A robot's control box overhangs the edge of its 20 mm saddle, and this part closes the overhang from below and carries the outer edge of an electronics deck 160 mm above the saddle's top. With the saddle's edge and mid-length as datum, M5 threads lie 11 mm inside the edge at -85, 25 and 75 mm; the deck's two M5 screws lie 148 mm outside it at -70 and 142 mm; a cable chain's end lies on top, 84 mm outside at -135 mm, and takes two M5 screws from below, 52 mm apart. A beam stands on the saddle from 101 mm onward, a servo 80 mm square with plugs on top must come out sideways at -28 mm, 61 mm up, and the hood leaves 167 mm outside the edge and 327 mm of length. The deck's controller weighs 7.5 kg, shared with four pillars; 400 a year.

One bent sheet can be floor, outer wall and deck support. I use 3 mm DC01, laser-cut and folded into a C: the floor laps 22 mm onto the saddle and reaches 162 mm beyond it, the wall rises to the deck, and a 22 mm lip turns inward under the deck's edge. At 321 mm it leaves 3 mm at each end inside the hood.

The deck's screws come from above, where no spanner reaches underneath, so the lip gets two M5 clinch nuts. The wall has a window of 130 x 112 mm through which the servo leaves with its plugs on. A notch at one corner of the floor clears the beam. The chain's two screws go straight through the floor.

The sheet is zinc plated. The hood hides all but the floor's underside, which shows only from below, so paint would add little.

CAD program (build123d, mm):

```python
"""Box floor. The origin lies on the saddle's top at mid-length, 106 inside its edge; x points out over the overhang, z up."""

import math
from collections import namedtuple
from build123d import *

CLEAR = {3: 3.4, 4: 4.5, 5: 5.5, 6: 6.6, 8: 9, 10: 11, 12: 13.5, 16: 18}
CLINCH = {4: (5.4, 7.9), 5: (6.4, 8.7)}
Guide = namedtuple("Guide", "size rail_w rail_h screw grip height block_w block_l across along thread")
GUIDE_25 = Guide(25, 23, 22, 6, 13, 36, 48, 84, 35, 35, 6)  # HGL25
PAD_T = 5
PEDESTAL_H = 285
BEAM_H = 100
BEAM = Pos(0, 0, PEDESTAL_H + BEAM_H)
SADDLE_Y = -262
TRAVERSE_TRAY_Z = -98.5
SADDLE_T = 20
SADDLE_RIGHT = 106
SADDLE_TOP = PAD_T + GUIDE_25.height + SADDLE_T
BOX = BEAM * Pos(0, SADDLE_Y, SADDLE_TOP)
BOX_HALF = 165
BOX_T = 1.5
BOX_IN = BOX_HALF - BOX_T
DRIVE_Y = -28
FLOOR_T = 3
FLOOR_LEFT = 84
FLOOR_RIGHT = 268
DECK_Z = 160
FLOOR_SCREWS, DECK_SCREWS = [(95, -85), (95, 25), (95, 75)], [(254, -70), (254, 142)]
KICK_Y = 96
CHAIN_SCREW = 12
Loop = namedtuple("Loop", "width straight radius sweep rise end")
TRAVERSE_CHAIN_AT = (190, -890)
TRAVERSE_LOOP = Loop(76, 230, 78, 178.7, SADDLE_TOP + FLOOR_T - TRAVERSE_TRAY_Z, -505)
WAYS = {"+x": (1, 0, 0), "-x": (-1, 0, 0), "+y": (0, 1, 0), "-y": (0, -1, 0), "+z": (0, 0, 1), "-z": (0, 0, -1)}
HANGING = (Align.CENTER, Align.CENTER, Align.MAX)
CUT = Mode.SUBTRACT


def frame(origin, z, x=None):
    z = WAYS.get(z, z)
    return Plane(origin, WAYS.get(x, x) or ((0, 1, 0) if abs(z[0]) > 0.5 else (1, 0, 0)), z).location


def on(way, level, spots):
    """Places on the face that looks this way at that level; spots are in the other two axes."""
    k = "xyz".index(way[1])
    return [frame((*spot[:k], level, *spot[k:]), way) for spot in spots]


def chain_screws(loop, moving):
    """The two screws of a chain's end link, along and across the chain."""
    return [(moving * loop.end + CHAIN_SCREW, side * (loop.width / 2 - 12)) for side in (-1, 1)]


def outline(corners):
    """A face through corners (x, y) or (x, y, radius)."""
    points, ends, edges = [Vector(*c[:2]) for c in corners], [], []
    for k, corner in enumerate(corners):
        here = points[k]
        back, ahead = (points[k - 1] - here).normalized(), (points[(k + 1) % len(points)] - here).normalized()
        radius, half = corner[2] if len(corner) > 2 else 0, math.radians(back.get_angle(ahead)) / 2
        reach = radius / math.tan(half)
        ends.append((here + back * reach, here + ahead * reach))
        if radius:
            edges.append(Edge.make_three_point_arc(ends[-1][0], here + (back + ahead).normalized() * (radius / math.sin(half) - radius), ends[-1][1]))
    edges += [Edge.make_line(ends[k - 1][1], ends[k][0]) for k in range(len(ends)) if (ends[k - 1][1] - ends[k][0]).length > 1e-6]
    face = Face(Wire(edges))
    return face if face.normal_at().Z > 0 else -face


def folded(line, t, radius=None):
    """The section of a sheet that lies to the left of the line, with its bend radii."""
    points, radius = [Vector(*p) for p in line], radius or t
    left = [Vector(0, 0, 1).cross((b - a).normalized()) for a, b in zip(points, points[1:])]
    near, far = [], []
    for point, a, b in zip(points, left[:1] + left, left + left[-1:]):
        turn, other = a.cross(b).Z, point + (a + b) * (t / (1 + a.dot(b)))
        near.append((point.X, point.Y, abs(turn) > 1e-6 and radius + t * (turn > 0)))
        far.append((other.X, other.Y, abs(turn) > 1e-6 and radius + t * (turn < 0)))
    return outline(near + far[::-1])


def block(x0, x1, y0, y1, z0, z1, mode=Mode.ADD):
    with Locations((x0, y0, z0)):
        Box(x1 - x0, y1 - y0, z1 - z0, align=Align.MIN, mode=mode)


def drill(places, d, depth):
    with Locations(*places):
        Cylinder(d / 2, depth, align=HANGING, mode=CUT)


def traverse_chain_screws():
    return [(TRAVERSE_CHAIN_AT[0] + across, TRAVERSE_CHAIN_AT[1] - along - BOX.position.Y) for along, across in chain_screws(TRAVERSE_LOOP, 1)]


with BuildPart() as floor:
    with BuildSketch(Plane.XZ):
        add(folded([(FLOOR_LEFT, 0), (FLOOR_RIGHT, 0), (FLOOR_RIGHT, DECK_Z), (FLOOR_RIGHT - 22, DECK_Z)], FLOOR_T))
    extrude(amount=BOX_IN - 3, both=True)
    block(FLOOR_LEFT, SADDLE_RIGHT + 1, KICK_Y - 5, BOX_IN, 0, FLOOR_T, CUT)
    with BuildSketch(Plane.YZ.offset(FLOOR_RIGHT)):
        with Locations((DRIVE_Y, 70)):
            RectangleRounded(130, 112, 12)  # the traverse servo comes out here
    extrude(amount=-FLOOR_T, mode=CUT)
    drill(on("+z", FLOOR_T, FLOOR_SCREWS + traverse_chain_screws()), CLEAR[5], FLOOR_T)
    drill(on("+z", DECK_Z, DECK_SCREWS), CLINCH[5][0], FLOOR_T)

result = floor.part
```
